- Last-resort stop for a robot's swivel, one at each end of the turn. It is used once, then replaced.
- Datum: the inner face of a fixed steel post. One end sits in a round seat in that face, 50.2 mm in diameter and 5 mm deep, and is glued there.
- A 28 mm square steel bar runs through the middle, on the seat's axis.
- A steel slider on that bar, 64 mm square, meets the free end 97 mm from the post's face and pushes straight along the axis.
- It must take 3.5 kJ within 70 mm of travel.
- It must resist more than 34 kN, which the swivel's motor alone can push.
- It should begin to give way at the post.
- Indoors, dusty, 0 to 40 °C.
- 400 a year.

3.5 kJ in 70 mm means a steady 50 kN, well over the motor's 34. A tube that folds like a concertina gives a fairly even force over most of its length, where a rubber block would throw much of the energy back.

I take 6063-T6 tube, 50 mm outside with a 2.5 mm wall. Its section is π × 47.5 × 2.5 = 373 mm². I estimate a mean folding force of 52 kN, to be tested; over 68 mm that is 3.5 kJ. The 45 mm bore clears the bar's 39.6 mm diagonal.

The length is 102 mm: 97 free and 5 in the seat. Four 8 mm holes, 10 mm out from the post's face, weaken one ring. At a yield of 215 MPa, folding starts there at about 63 kN instead of 80, and at the right end.

That yield is typical, but the grade guarantees only about 170 MPa. Such a tube would fold at some 41 kN and take 2.9 kJ in 70 mm, which is too little. So each batch is ordered with a certificate of at least 210 MPa, which gives 51 kN and 3.6 kJ by the same estimate. That needs the full wall: extruded tube can come some 0.2 mm thinner, and would then fold at about 45 kN and take 3.1 kJ. So the order also sets 2.5 mm as the least wall.

Tube is sawn to length and drilled, with no tooling. Extruded tube can come some 0.3 mm over its 50 mm, too big for the 50.2 mm seat; such a tube is turned down to 50 mm on the 5 mm that go in.

The model, in FreeCAD:

```python
"""Crush tube. Its origin is in its middle, and the end that is glued into the post is at +z: the post's face lies at z = 46."""

import math
import FreeCAD as App
import Part
from FreeCAD import Vector


def tube(inside, outside, low, high):
    outer = Part.makeCylinder(outside / 2, high - low, Vector(0, 0, low))
    inner = Part.makeCylinder(inside / 2, high - low, Vector(0, 0, low))
    return outer.cut(inner)


def radial_holes(r, angles, heights, d, depth):
    """Holes from outside toward the z axis."""
    holes = []
    for angle in angles:
        a = math.radians(angle)
        out = Vector(math.cos(a), math.sin(a), 0)
        for z in heights:
            holes.append(Part.makeCylinder(d / 2, depth + 1, out * (r - depth) + Vector(0, 0, z), out))
    return holes


CRUSH_D, CRUSH_WALL, CRUSH_L, CRUSH_SEAT = 50, 2.5, 102, 5
# holes that start the first fold
CRUSH_JIG = radial_holes(CRUSH_D / 2, range(0, 360, 90), [CRUSH_L / 2 - CRUSH_SEAT - 10], 8, CRUSH_WALL + 1)

part = tube(CRUSH_D - 2 * CRUSH_WALL, CRUSH_D, -CRUSH_L / 2, CRUSH_L / 2)
result = part.cut(CRUSH_JIG)
Part.show(result)
```
